Two cable sockets on a servo motor need sealing against hosing and oil where their 38 mm square flanges, with 4 mm corner radii, meet a flat aluminium face. Metal collars 5.4 mm across stand round the four screws, on a 29.4 mm square about the centre, and hold the flange 1.2 mm off the face; the socket's body passes through a 29.8 mm hole. The face can reach about 100 °C, and 20,000 seals are used each year.

A flat seal cut from nitrile sheet stands oil, and a steel-rule die is cheap and quick for it. The sheet is 1.5 mm thick, so the 1.2 mm gap squeezes it by 20%; the collars take the rest of the screw force and the rubber can't be crushed.

The outline matches the flange, and the middle is cut to 29.8 mm, level with the hole in the face. The four holes are 5.4 mm, so they fit round the collars and place the seal. That leaves 3.2 mm of rubber between hole and opening, the web that keeps water out, and 1.6 mm toward the edge, about as narrow as I'd cut this sheet. An adhesive back holds it while the socket is wired and fitted. Nitrile is near its limit at 100 °C, so it should be checked for set after a hot run.

CAD program (build123d, mm):

```python
"""Receptacle gasket."""

from build123d import *

GASKET_T = 1.5
STOP_D = 5.4
MS_FLANGE = 38
MS_FLANGE_R = 4
MS_HOLES = 29.4
MS_SEAT_D = 29.8
MS_SCREWS = [(a * MS_HOLES / 2, b * MS_HOLES / 2) for a, b in ((1, 1), (-1, 1), (-1, -1), (1, -1))]

with BuildPart() as gasket:
    with BuildSketch():
        RectangleRounded(MS_FLANGE, MS_FLANGE, MS_FLANGE_R)
        Circle(MS_SEAT_D / 2, mode=Mode.SUBTRACT)
        with Locations(*MS_SCREWS):
            Circle(STOP_D / 2, mode=Mode.SUBTRACT)
    extrude(amount=GASKET_T)

result = gasket.part
```
